In a passive prosthetic knee, the upper half slides 4 mm down on a spring at every step. This part stands on the shin plate and guides that slide. Heights count from its mounting face.

- Mounting: four M6 screws from below on a 36 mm square, reaching 8 mm above the face. The shin plate gets a pocket to suit, with a 1 mm radius round its floor.
- Guide: two plain bushes, bore 16 mm, from 55 to 85 mm when unloaded.
- Twist: a keyway 14.5 × 9 mm in the sliding half, from 91.5 to 98.5 mm when unloaded.
- Around it: a coil spring, 18.5 mm inside. Its 190 to 500 N arrives through a seat ring standing on this part.
- Two 6 mm rods pass the mounting area, 22.5 mm ahead of the axis and 28 mm behind.
- Nothing may stand above 98 mm.
- Loads: 230 N m of bending at the foot, 50 N m of twist.
- Three million steps, in dust and sweat. 50 a year.

Bending decides this part. The bushes fix the shaft at 16 mm, made 15.96 to run. The stress is 230,000 / 399 = 576 N/mm², so it is 42CrMo4, quenched and tempered, then turned, milled and ground. Bare, it would rust in sweat, and the rust would wear out the bushes. So it is nitrocarburised and oxidised last, which keeps rust off and gives a skin of about 52 HRC or more.

The highest stress sits where shaft meets foot, so an R5 fillet runs out there. The foot is 6 mm thick and has four arms, one to each M6 thread. Its waist lies 16 mm from the axis, which leaves 3.5 mm to the nearer rod. The lower edge is chamfered by 1 mm, so the foot can sit in a pocket with a rounded floor.

The shaft ends at 85 mm, level with the bushes. A sharp edge there, with only 0.04 mm of play, would scrape the bushes as they are pushed on. So the shaft's last 1 mm is a lead-in, which the bushes can spare from their 30 mm: it tapers to 15.6 mm over 0.5 mm, and keeps that size to the end. Above it a tang, 13.5 × 8.96 mm and 12 mm high, enters the keyway. It overlaps by 5.5 mm at rest and by the full 7 mm when the slide is in. Its top, at 97 mm, has a centre hole for turning and grinding.

The part in CadQuery (millimetres):

```python
"""Column. z = 0 is the underside of its foot. It carries the leg's bending across the slide, and by its tang the twist."""

import math
import cadquery as cq

RUN = 0.04
EDGE = 0.5  # chamfer round the top of the tang
BASE_Z = -22
FLANGE_T = 5
KEYWAY_W = 9
LINER_L = 15
COLUMN_TOP = BASE_Z - FLANGE_T + 2 * LINER_L
COLUMN_D, COLUMN_ROOT_R, CENTRE_D = 16, 5, 4
LEAD_D, LEAD_L = 15.6, 1  # the shaft's end, which leads into the bushes; the first half of it is taper
COLUMN_Z = -82
SPIDER_T = 6
SPIDER_WAIST = 16
SPIDER_EAR_R = 6
SPIDER_HOLLOW_R = 12
POCKET_ROOT_R = 1  # round the floor of its pocket; the foot is chamfered to clear it
TANG_L, TANG_H, TANG_R = 13.5, 12, 1
ADAPTER_SQUARE = 36


def polar(centre, radius, angle):
    return (centre[0] + radius * math.cos(math.radians(angle)), centre[1] + radius * math.sin(math.radians(angle)))


def bearing(a, b):
    return math.degrees(math.atan2(b[1] - a[1], b[0] - a[0]))


ADAPTER_SCREWS = [(i * ADAPTER_SQUARE / 2, j * ADAPTER_SQUARE / 2) for i in (-1, 1) for j in (-1, 1)]


def outline(circles):
    """The closed line drawn taut round the circles."""
    normals = []
    for a, b in zip(circles, circles[1:] + circles[:1]):
        normals.append(bearing(a, b) - math.degrees(math.acos((a[2] - b[2]) / math.dist(a[:2], b[:2]))))
    line = cq.Workplane("XY").moveTo(*polar(circles[0], circles[0][2], normals[-1]))
    for k, (x, y, r) in enumerate(circles):
        before, after, following = normals[k - 1], normals[k], circles[(k + 1) % len(circles)]
        turn = (after - before) % 360 if r > 0 else -((before - after) % 360)
        line = line.threePointArc(polar((x, y), r, before + turn / 2), polar((x, y), r, after))
        line = line.lineTo(*polar(following, following[2], after))
    return line.close()


def turned(*points):
    """The half section (radius, z), revolved about z."""
    return cq.Workplane("XZ").polyline(points).close().revolve(360, (0, 0), (0, 1))


def spider():
    """The outline of the column's foot: an ear on each of the four M6 screws."""
    circles = []
    for way in range(0, 360, 90):
        circles += [(*polar((0, 0), SPIDER_WAIST + SPIDER_HOLLOW_R, way), -SPIDER_HOLLOW_R),
                    (*polar((0, 0), ADAPTER_SQUARE / math.sqrt(2), way + 45), SPIDER_EAR_R)]
    return outline(circles)


height, radius = COLUMN_TOP - COLUMN_Z, (COLUMN_D - RUN) / 2

tang = (
    cq.Workplane("XY", origin=(0, 0, height))
    .rect(TANG_L, KEYWAY_W - RUN)
    .extrude(TANG_H)
    .edges("|Z")
    .fillet(TANG_R)
)
shaft = turned((0, 0), (radius, 0), (radius, height - LEAD_L), (LEAD_D / 2, height - LEAD_L / 2),
               (LEAD_D / 2, height + TANG_H), (0, height + TANG_H))
column = (
    cq.Workplane("XY")
    .circle(COLUMN_D)
    .extrude(height)
    .union(tang)
    .edges(cq.selectors.BoxSelector((-8, -8, height - 0.1), (8, 8, height + 0.1), boundingbox=True))
    .fillet(TANG_R)
    .faces(">Z")
    .edges()
    .chamfer(EDGE)
    .intersect(shaft)
)

column = (
    column.union(spider().extrude(SPIDER_T))
    .edges(cq.selectors.BoxSelector((-9, -9, SPIDER_T - 0.1), (9, 9, SPIDER_T + 0.1), boundingbox=True))
    .fillet(COLUMN_ROOT_R)
    .faces("<Z")
    .edges()
    .chamfer(POCKET_ROOT_R)
    .cut(cq.Workplane("XY").pushPoints(ADAPTER_SCREWS).circle(6 / 2).extrude(SPIDER_T))
)

centre_hole = turned((0, 0), (CENTRE_D / 2, 0), (0, -CENTRE_D / 2 / math.tan(math.radians(30))))
column = column.cut(centre_hole.translate((0, 0, height + TANG_H)))

result = column
```
